- Stops a clamping bolt from crushing a hollow arm.
- The arm is a square laminate tube with a 19 mm bore and 1.5 mm walls, held between two plates. The bolt goes vertically through plates and tube.
- There are two bolts to each arm, one M4 and one M5. The same bush should serve both.
- In flight a bolt may pull with about 315 N. Allow for 1,000 N of clamping.
- The plates must still grip the tube's own side walls.
- A glued plastic carrier, to be bored to suit, holds the bush upright until the bolt is in.
- Eight go into each craft, 8,000 a year, and every gram counts.

With 8,000 a year and a plain round shape, this is bar work: turned from 6061 and anodised.

The bore is 5.5 mm. That passes the M5 freely, and the M4 too, so one bush does for both places.

The outside is 9 mm, which leaves a 1.75 mm wall and 40 mm² of section. Under 1,000 N that is 25 MPa, low for 6061. The end faces press the laminate at about 29 MPa after their chamfers.

The length is 18.96 mm in the 19 mm bore. The 0.04 mm gap lets the plates close on the tube's side walls first. Then the bush meets the upper and lower walls and stops them from bending in further. An ordinary ±0.1 mm on the bush's length or the tube's bore would use up that gap, and a bush that is too long jams in the tube or keeps the plates off its side walls. So measure each batch of tubes first, and turn its bushes to finish 0.02 to 0.06 mm shorter than the smallest bore, anodising included.

The outer edges have 0.2 mm chamfers to enter the carrier. Each bush weighs 2 g. In steel, eight of them would add about 30 g to the craft.

The model, in build123d:

```python
"""Root bush."""

import math
from build123d import *

ON_BASE = (Align.CENTER, Align.CENTER, Align.MIN)
TUBE = 22
TUBE_WALL = 1.5
TUBE_BORE = TUBE - 2 * TUBE_WALL
ROOT_BUSH = (5.5, 9)
BUSH_LONG = TUBE_BORE - 0.04
RING_EDGE = 0.2


def make_ring(bore, outside, high, broken=None):
    """broken: the diameter whose edges are chamfered."""
    with BuildPart() as ring:
        Cylinder(outside / 2, high, align=ON_BASE)
        Hole(bore / 2)
        if broken:
            chamfer([e for e in ring.edges().filter_by(GeomType.CIRCLE) if math.isclose(2 * e.radius, broken)], RING_EDGE)
    return ring.part


result = make_ring(*ROOT_BUSH, BUSH_LONG, ROOT_BUSH[1])
```
